Two upright cheeks hold the camera in the nose of a small quadcopter; this is one of them, and the same piece serves both sides. Datum: x forward from the craft's middle, z from the lower frame plate's top face.

- Lower frame plate 2 mm thick, upper one 1.5 mm thick, 22 mm apart. Each has a round-ended slot, 5.8 x 1.7 mm, centred at x = 37.2. No screws are available there.
- Camera pivot: an M2 screw at x = 36, z = 9, with a washer 6.5 mm across on each side. Tightening it holds the camera's angle.
- Round posts before and behind leave x = 25.7 to 43.2 free.
- The camera weighs 4 g; landings reach 100 g.
- Volume: 600 pieces a year.

With only about 4 N to carry (0.004 x 9.81 x 100), low mass matters more than strength. Phenolic laminate is half as dense as aluminium and stiff enough to clamp the camera between washers. It is milled from 1.5 mm sheet, which leaves 0.2 mm of play in the slots.

The plate is 22 mm tall between its shoulders, so the frame plates trap it when they are screwed together. A tab at each end goes 1.4 mm into its slot and stays below the upper plate's surface. The tabs are 4.7 mm wide: their square corners then just pass the slots' round ends. Small reliefs beside each tab let the cutter clear the corners, so the shoulders seat flat.

It runs from x = 26 to 42.9, with 0.3 mm to spare at each post. The pivot hole is 2.2 mm.

The model, in CadQuery:

```python
"""Camera plate. Lies flat: x as in the craft, y up from the middle of its height. Each tab has a cutter relief on both sides."""

import cadquery as cq

M2_CLEAR = 2.2
FOOT_H = 4
ARM_T = 4
MAIN_T = 2
TOP_T = 1.5
SIDE_T = 1.5
STANDOFF_L = 22
ARM_TOP = FOOT_H + ARM_T
DECK = ARM_TOP + MAIN_T
SLOT_X = 37.2
TAB_W = 4.7
CAMERA_X = 36
CAMERA_Z = 19
SIDE_FROM, SIDE_TO = 26, 42.9


def whole(half):
    """A half outline and its mirror image about the x axis."""
    return half + [(x, -y) for x, y in reversed(half)]


def at_height(edge, y):
    """Whether an edge lies at this distance from the x axis."""
    return abs(abs(edge.Center().y) - y) < 0.01


shoulder, tab, relief = STANDOFF_L / 2, STANDOFF_L / 2 + TOP_T - 0.1, 1.2
floor = shoulder - 0.9
front, back = SLOT_X + TAB_W / 2, SLOT_X - TAB_W / 2
half = [(SIDE_TO, shoulder), (front + relief, shoulder), (front + relief, floor), (front, floor), (front, tab),
        (back, tab), (back, floor), (back - relief, floor), (back - relief, shoulder), (SIDE_FROM, shoulder)]

plate = (
    cq.Workplane("XY")
    .polyline(whole(half)).close()
    .moveTo(CAMERA_X, CAMERA_Z - DECK - shoulder).circle(M2_CLEAR / 2)
    .extrude(SIDE_T)
)

# outer corners, tab corners, relief mouths, relief floors
plate = plate.edges("|Z and (<X or >X)").fillet(0.6)
plate = plate.edges("|Z and (<Y or >Y)").fillet(0.4)
plate = (
    plate.edges("|Z")
    .filter(lambda e: at_height(e, shoulder) and abs(e.Center().x - SLOT_X) < TAB_W / 2 + relief + 0.1)
    .fillet(0.2)
)
plate = plate.edges("|Z").filter(lambda e: at_height(e, floor)).fillet(0.55)

result = plate
```
